- Lies on top of a drone propeller's hub, and spreads the pressure of its screws so that the carbon isn't crushed.
- Hub: 36 mm across, 8 mm thick, with a 10 mm centre hole and 3.2 mm screw holes.
- Screws: four M3 x 16, button head 5.7 mm, on a 23 mm circle. They go through this part and the hub into the motor's bell, whose threads are 7 mm deep.
- Thrust up to 73 N, which on half of the motors pulls the propeller toward this part; torque up to 2.7 N m.
- Turns at up to 3,750 rpm, so it must be balanced. Open to rain.
- Yearly need: 400.

A flat round washer with five holes is all that this takes. I cut it by laser from 2 mm 6061-T6, tumble the edges and anodise it against the weather.

Its diameter is 34 mm, 1 mm inside the hub's edge all round. The centre hole matches the hub's 10 mm. Four 3.4 mm holes lie on the 23 mm circle. The shape is symmetrical, so it brings no imbalance of its own.

Four bare screw heads would press on about 70 mm² of carbon. The plate covers about 790 mm², but at 2 mm it's too thin to press evenly on all of that. Reckoned with a 30° cone, the pressure under each head spreads from 5.7 to 5.7 + 2 x 2 x tan 30° = 8 mm across. That makes about 165 mm² for the four, 2.4 times as much as the bare heads, so the pressure falls to less than half. Thrust adds only 73 / 4 = 18 N a screw.

The thickness also suits the screws. Of their 16 mm, 2 go through the plate and 8 through the hub. That leaves 6 mm of thread in the bell, 1 mm short of its bottom.

CAD program (CadQuery, mm):

```python
"""Propeller plate."""

import cadquery as cq

M3_CLEAR = 3.4
PROP_PCD = 23
PILOT_D = 10
PROP_HUB_D = 36
PROP_PLATE_T = 2

result = (
    cq.Workplane("XY")
    .circle(PROP_HUB_D / 2 - 1)
    .circle(PILOT_D / 2)
    .extrude(PROP_PLATE_T)
    .faces(">Z")
    .workplane(origin=(0, 0, PROP_PLATE_T))
    .polarArray(PROP_PCD / 2, 45, 360, 4)
    .hole(M3_CLEAR)
)
```
